Behind the front hatch of a mobile robot's cabinet sits a handwheel that people turn with the hatch off. Mains wiring lies further back. We need a guard between the two that still lets cooling air in.

Measure back from the cabinet's front face, down from the deck's underside, and sideways from the centre.

- Handwheel: 80 diameter, rear of its hub 43 back. Its 12 mm shaft runs rearward, 56 down.
- Deck: M4 threads 80 to each side, 63 back.
- Hatch frame: its rear face is 3.5 back. It reaches 136 to each side and 102.5 down, round an opening 230 wide that runs from 16 to 94 down. Its 2 mm flange lies under the deck and runs to 37 back. Its two M4 cap screws, 100 to each side and 27 back, are driven from below after the guard is in.
- A jack bracket begins 73 back.

No gap may pass a 12 mm finger. Air needs at least 5,000 mm² of free area. Indoor use, 50 a year.

The guard has to wrap round the wheel on three sides and below, yet hang from two threads above. One bent sheet does this. I use 1.5 mm mild steel, laser-cut, bent and zinc plated, which needs no tool at 50 a year.

The main wall stands 47 mm back, 4 behind the wheel's hub. A flange at its top runs rearward to the deck's threads and ends 2 mm short of the jack bracket. The floor and two sides fold forward to 7 mm behind the cabinet's face.

Air passes 24 slots of 4 × 70 mm, about 6,700 mm² in all. The shaft has a 15 mm hole, 1.5 mm clear all round. The sides stop 9 mm below the deck, which is still too narrow for the finger. Two 8 mm holes in the floor let the hatch frame's 7 mm screw heads and their key through.

The model, in FreeCAD:

```python
"""Hatch guard, placed as in the robot: the cabinet's front face is at y = -183 and +y runs rearward, the deck's underside is at z = 561, and the centre is at x = 0."""

import math
import FreeCAD as App
import Part
from FreeCAD import Vector

CLEAR = {2: 2.4, 2.5: 2.9, 3: 3.4, 4: 4.5, 5: 5.5, 6: 6.6, 8: 9}
DECK_Z = 561
JACK_Z = 505
CRANK_D = 12
# sketch planes; ALONG_Y looks toward -y
ALONG_Z = App.Placement()
ALONG_X = App.Placement(Vector(), App.Rotation(Vector(1, 1, 1), 120))
ALONG_Y = App.Placement(Vector(), App.Rotation(Vector(1, 0, 0), 90))


def hole(d, a, b, at=((0, 0),), on=ALONG_Z):
    axis = on.Rotation.multVec(Vector(0, 0, 1))
    return [Part.makeCylinder(d / 2, abs(b - a), on.multVec(Vector(u, v, min(a, b))), axis) for u, v in at]


def block(x0, x1, y0, y1, z0, z1):
    return Part.makeBox(abs(x1 - x0), abs(y1 - y0), abs(z1 - z0), Vector(min(x0, x1), min(y0, y1), min(z0, z1)))


def pad(w, h, r, at, y0, y1):
    """A cutter with rounded corners, w along x and h along z, from y0 to y1."""
    x, z = at
    box = block(x - w / 2, x + w / 2, y0, y1, z - h / 2, z + h / 2)
    corners = [e for e in box.Edges if e.BoundBox.YLength > abs(y1 - y0) / 2]
    return box.makeFillet(r, corners)


def bend(radius, thickness, a, b, centre, start, on):
    """A quarter bend of sheet from a to b along the plane's normal; start is the angle at which it begins."""
    base = Vector(centre[0], centre[1], min(a, b))
    outer = Part.makeCircle(radius + thickness, base, Vector(0, 0, 1), start, start + 90)
    inner = Part.makeCircle(radius, base, Vector(0, 0, 1), start, start + 90)
    ends = [Part.makeLine(outer.Vertexes[i].Point, inner.Vertexes[i].Point) for i in (0, 1)]
    ring = Part.Face(Part.Wire([outer, ends[1], inner, ends[0]]))
    return ring.extrude(Vector(0, 0, abs(b - a))).transformed(on.toMatrix())


HATCH_BOLTS = [(100, -156), (-100, -156)]
GUARD_BOLTS = [(80, -120), (-80, -120)]


def angle_bracket(half, wall, face, reach, low):
    """Sheet that hangs under the deck: an upright whose front is at y = face, and a flange that runs to y = reach."""
    way = math.copysign(1, reach - face)
    root, knee = face + wall / 2 + way * 1.5 * wall, DECK_Z - 2 * wall
    return [
        block(-half, half, face, face + wall, low, knee),
        bend(wall, wall, -half, half, (root, knee), 90 if way > 0 else 0, ALONG_X),
        block(-half, half, root, reach, DECK_Z - wall, DECK_Z),
    ]


GUARD_Y, GUARD_T, GUARD_HALF, GUARD_LOW, GUARD_REACH = -136, 1.5, 120, 458, -176
GUARD_SLOTS = [(side * x, JACK_Z) for side in (1, -1) for x in range(16, 112, 8)]


def make_hatch_guard():
    """A tray under the deck that shuts the room behind the hatch off from the mains wiring; air passes its 4 mm slots."""
    t, top = GUARD_T, DECK_Z - 6
    flat, knee, root = GUARD_HALF - 2 * t, GUARD_LOW + 2 * t, GUARD_Y - t

    sheet = angle_bracket(flat - 3, t, GUARD_Y, -112, knee)
    sheet.append(bend(t, t, 3 - flat, flat - 3, (root, knee), 270, ALONG_X))
    sheet.append(block(3 - flat, flat - 3, GUARD_REACH, root, GUARD_LOW, GUARD_LOW + t))
    sheet.append(block(-flat, flat, GUARD_Y, GUARD_Y + t, knee + 3, top - 3))
    for side, start in ((1, 0), (-1, 90)):
        sheet.append(bend(t, t, knee + 3, top - 3, (side * flat, root), start, ALONG_Z))
        sheet.append(block(side * (GUARD_HALF - t), side * GUARD_HALF, GUARD_REACH, root, knee + 3, top - 3))
    guard = sheet[0].multiFuse(sheet[1:]).removeSplitter()

    cuts = hole(8, GUARD_LOW, GUARD_LOW + t, HATCH_BOLTS)  # the hatch frame's screws and their key pass here
    for at in GUARD_SLOTS:
        cuts.append(pad(4, 70, 1.5, at, GUARD_Y, GUARD_Y + t))
    cuts += hole(CRANK_D + 3, -GUARD_Y, -GUARD_Y - t, [(0, JACK_Z)], ALONG_Y)
    cuts += hole(CLEAR[4], DECK_Z - t, DECK_Z, GUARD_BOLTS)
    return guard.cut(cuts)


result = make_hatch_guard()
Part.show(result)
```
